- Job: keeps a motor bracket 30 mm behind the sheet front wall of a pump's case. Four are used, at the corners of a 110 mm square.
- An M6 screw passes from the bracket through this part and the wall into a threaded part outside. It is tightened to about 6 kN.
- The wall is 1.5 mm stainless sheet with a 7 mm hole; the bracket is 6 mm steel with a 6.6 mm hole.
- Room: on the bracket's face, the edge of a neighbouring sheet lies 9 mm from the screw's axis.
- All four must be equally long, or the wall is pulled crooked.
- Dry, inside the case.
- 800 a year.

It is a spacer in pure compression, so a plain sleeve will do: 30 mm long, 15 mm outside, 6.6 mm bore.

The diameter is a balance. At 7.5 mm radius it stays 1.5 mm clear of the neighbouring sheet. It still covers a broad ring around the wall's 7 mm hole: π/4 × (15² − 7²) = 138 mm², so 6 kN presses on the thin sheet with 43 MPa.

The sleeve's own section is π/4 × (15² − 6.6²) = 142 mm², or 42 MPa. Aluminium 6061-T6 carries that easily, cuts fast and needs no coating in a dry case.

It is turned and drilled on the bar. After parting off, the second end is faced to length, which makes the four equal and their ends square.

The part in build123d (millimetres):

```python
"""Motor post."""

from build123d import *

POST_L = 30
POST_D = 15
CUT = Mode.SUBTRACT
ON_FLOOR = (Align.CENTER, Align.CENTER, Align.MIN)


def bore(d, start, end, places=((0, 0),), plane=Plane.XY):
    """Flat-bottomed or through holes along the plane's z, in the piece being built."""
    with Locations(*[plane.location * Pos(x, y, (start + end) / 2) for x, y in places]):
        Cylinder(d / 2, abs(end - start), mode=CUT)


inside = 6.6
outside = POST_D
length = POST_L

with BuildPart() as sleeve:
    Cylinder(outside / 2, length, align=ON_FLOOR)
    bore(inside, 0, length)

result = sleeve.part
```
